Design the lever that turns a servo's rotation into the push of a control rod on an unmanned aircraft. It sits on a 10 mm square shaft end, 3.9 mm long, against a round shoulder 16 mm across, and is held by an M5 screw and washer in the shaft's end. The rod's ball joint is bolted on with M5, 50 mm from the shaft's axis. The strongest servo stalls at 34 N m. On the wing the lever swings in a slot 7 mm wide, open to rain and dust. One aircraft uses seven, so 42 are needed a year.

At stall the rod pulls with 34 / 0.050 = 680 N. The arm is a flat plate 4 mm thick, which leaves 1.5 mm on each side in the 7 mm slot. It stands 0.1 mm proud of the square, so that the washer clamps it to the shoulder and does not stop on the shaft's end.

The square sets the material. Its flanks carry the torque over only 3.9 mm, and the pressure peaks near 262 MPa. That is about half the yield of 7075-T6, but close to that of 6061. The blank is laser-cut, and the square is broached to 10.08 mm so that the arm has little play. Bare 7075 pits in rain, the more so against a steel shaft, so the arm is anodised after broaching, 0.01 mm thick, and sealed. Half of the film grows outward, which narrows the square to about 10.07 mm, and the arm still slides onto the shaft.

Round the shaft the hub is 22 mm across. Through the square, 34,000 N mm / 292 mm³ gives 116 MPa. The sides run straight to a 14 mm end round the 5.1 mm bolt hole, since the bending falls toward the ball.

The part in CadQuery (millimetres):

```python
"""Servo arm."""

import math
import cadquery as cq

HORN_T = 4
ARM_L = 50
SQUARE = 10


def lever(radius_a, radius_b, length):
    """Two circles and the tangents between them."""
    side = math.acos((radius_a - radius_b) / length)
    x, y = math.sin(side), math.cos(side)
    return (
        cq.Workplane("XY")
        .moveTo(-radius_a * x, radius_a * y)
        .threePointArc((0, -radius_a), (radius_a * x, radius_a * y))
        .lineTo(radius_b * x, length + radius_b * y)
        .threePointArc((0, length + radius_b), (-radius_b * x, length + radius_b * y))
        .close()
    )


half = SQUARE / 2 + 0.04  # as broached; anodising then takes about 0.005 off each side

result = (
    lever(11, 7, ARM_L)
    .extrude(HORN_T)
    .faces(">Z")
    .workplane(origin=(0, 0, HORN_T))
    .rect(2 * half, 2 * half)
    .cutThruAll()
    .faces(">Z")
    .workplane(origin=(0, ARM_L, HORN_T))
    .hole(5.1)
)
```
